Cable anchor behind a robot's joint motor; the same piece is used at shoulder and elbow, 2,400 a year.

- Datum: centre line of the cable bundle where it passes the motor's flat back face; z away from that face.
- Bundle: 8 mm thick, running along z, to be tied down so that the joint's twist does not reach the plugs.
- Motor back: two M3 threads, 15.7 from the bundle's centre line and 13 apart.
- Brake: round, 47 across, standing on the same face beyond the threads; its nearest point is 19.5 from the bundle's centre line.
- Two inline plugs, each with a body that needs a 7.3 mm square window and snaps into 2 mm sheet. At the shoulder only one is used.
- The plugs should sit either side of the bundle, near the tie, since their wires branch off there.
- Loads: a few newtons of cable pull, constantly repeated.
- Enclosed, dry, some grease.

The plugs snap into 2 mm sheet, so that thickness is settled, and an angle with one bend does the rest. It is laser cut from S355 and zinc plated.

The foot is 21 wide and takes two M3 screws. It ends 19 from the bundle's centre line, 0.5 mm short of the brake; at 19.5 it would touch the brake, with no gap there for tolerances. That still leaves 1.6 mm of sheet beyond the holes and carries the screw heads whole. The upright tongue stands 4.5 from the bundle's centre line, so the 8 mm bundle lies along it with 0.5 mm to spare and the tie pulls it flat. Two slots, 2 x 4, at a height of 13 hold the tie and keep it from sliding along.

Above a height of 7, clear of the bend, the tongue widens to 43. Each wing has a 7.3 mm window centred 15.5 from the middle, level with the tie to within 0.5 mm, so the branches are short. At least 2.3 mm of sheet is left round each window. The tongue ends at 20.

One bracket with both windows serves both joints; the spare window costs a few seconds of cutting and saves a second part number.

The part in build123d (millimetres):

```python
"""Short cable bracket."""

import math
from collections import namedtuple
from build123d import *

UP, DOWN, FRONT, BACK, FAR, NEAR = (Vector(v) for v in [(0, 0, 1), (0, 0, -1), (1, 0, 0), (-1, 0, 0), (0, 1, 0), (0, -1, 0)])


def bolt_circle(diameter, count, start=0, centre=(0, 0)):
    turns = [math.radians(start + 360 * k / count) for k in range(count)]
    return tuple((centre[0] + diameter / 2 * math.cos(t), centre[1] + diameter / 2 * math.sin(t)) for t in turns)


def corners(length, width, centre=(0, 0)):
    return tuple((centre[0] + u * length / 2, centre[1] + v * width / 2) for u, v in ((-1, -1), (1, -1), (1, 1), (-1, 1)))


CENTRE = ((0, 0),)
CLEARANCE = {2.5: 2.9, 3: 3.4, 4: 4.5, 5: 5.5, 8: 9}
Reducer = namedtuple("Reducer", "flange rim screw bolts body depth face output out_screw out_bolts bore shaft hub hub_length well", defaults=(0,))
J4_GEAR = Reducer((56, 56), (0, 7), 4, corners(45, 45), 54, 26, 19, 45, 3, bolt_circle(34, 8, 22.5), 14, 18, 24, 9)
BRACKET_HOLES = (J4_GEAR.out_bolts[0], J4_GEAR.out_bolts[-1])
BRACKET_BACK, BRACKET_TOE, BRACKET_WIDTH, BRACKET_THICK, TONGUE_WIDTH, TIE_DROP = 4.5, 19, 21, 2, 8, 7  # the toe stops 0.5 short of the brake
SHORT_TONGUE = 20
MICRO_FIT_PITCH, MICRO_FIT_WALLS, MOTOR_PLUG = 3, 1.3, (2, 2)
WING_WIDTH, WING_PLUGS = 43, {"own": (-15.5, 13.5), "next": (15.5, 13.5)}  # the short bracket's wings take the plugs of its own motor and, in the elbow, of the next joint's motor


def rods(plane, d, low, high, spots=CENTRE):
    with BuildPart() as group:
        with BuildSketch(plane.offset(low)), Locations(*spots):
            Circle(d / 2)
        extrude(amount=high - low)
    return group.part


XY = Plane.XY
WING_ROOT = 7
TIE_NOTCH = (1, 4)


def plug_window(poles):
    return tuple(count * MICRO_FIT_PITCH + MICRO_FIT_WALLS for count in poles)


Angle = namedtuple("Angle", "edge toe holes eyes windows", defaults=(BRACKET_TOE, BRACKET_HOLES, (), ()))
TIE_SLOTS = [((2 * TIE_NOTCH[0], TIE_NOTCH[1]), (side * TONGUE_WIDTH / 2, SHORT_TONGUE - TIE_DROP)) for side in (-1, 1)]
SHORT_BRACKET = Angle([(BRACKET_WIDTH / 2, WING_ROOT), (WING_WIDTH / 2, WING_ROOT), (WING_WIDTH / 2, SHORT_TONGUE)],
                      windows=TIE_SLOTS + [(plug_window(MOTOR_PLUG), spot) for spot in WING_PLUGS.values()])


def tongue_face(shape):
    """A bracket's tongue, seen flat: x across it, y up from the foot's underside."""
    edge = [(BRACKET_WIDTH / 2, 0), *shape.edge]
    with BuildSketch() as tongue:
        Polygon(*edge, *[(-y, z) for y, z in edge[::-1]], align=None)
        for z in shape.eyes:
            with Locations((0, z)):
                Circle(CLEARANCE[3] / 2, mode=Mode.SUBTRACT)
        for size, spot in shape.windows:
            with Locations(spot):
                Rectangle(*size, mode=Mode.SUBTRACT)
    return tongue.face()


shape = SHORT_BRACKET

front, height = BRACKET_BACK + BRACKET_THICK, shape.edge[-1][1]
with BuildPart() as bracket:
    with BuildSketch(Plane.XZ) as section:
        Polygon((BRACKET_BACK, 0), (shape.toe, 0), (shape.toe, BRACKET_THICK), (front, BRACKET_THICK), (front, height), (BRACKET_BACK, height), align=None)
        fillet(section.vertices().sort_by_distance((front, BRACKET_THICK))[0], BRACKET_THICK)
        fillet(section.vertices().sort_by_distance((BRACKET_BACK, 0))[0], 2 * BRACKET_THICK)
    extrude(amount=WING_WIDTH, both=True)
    extrude(Plane.YZ * tongue_face(shape), shape.toe, dir=FRONT, mode=Mode.INTERSECT)
    add(rods(XY, CLEARANCE[3], 0, BRACKET_THICK, shape.holes), mode=Mode.SUBTRACT)

result = bracket.part
```
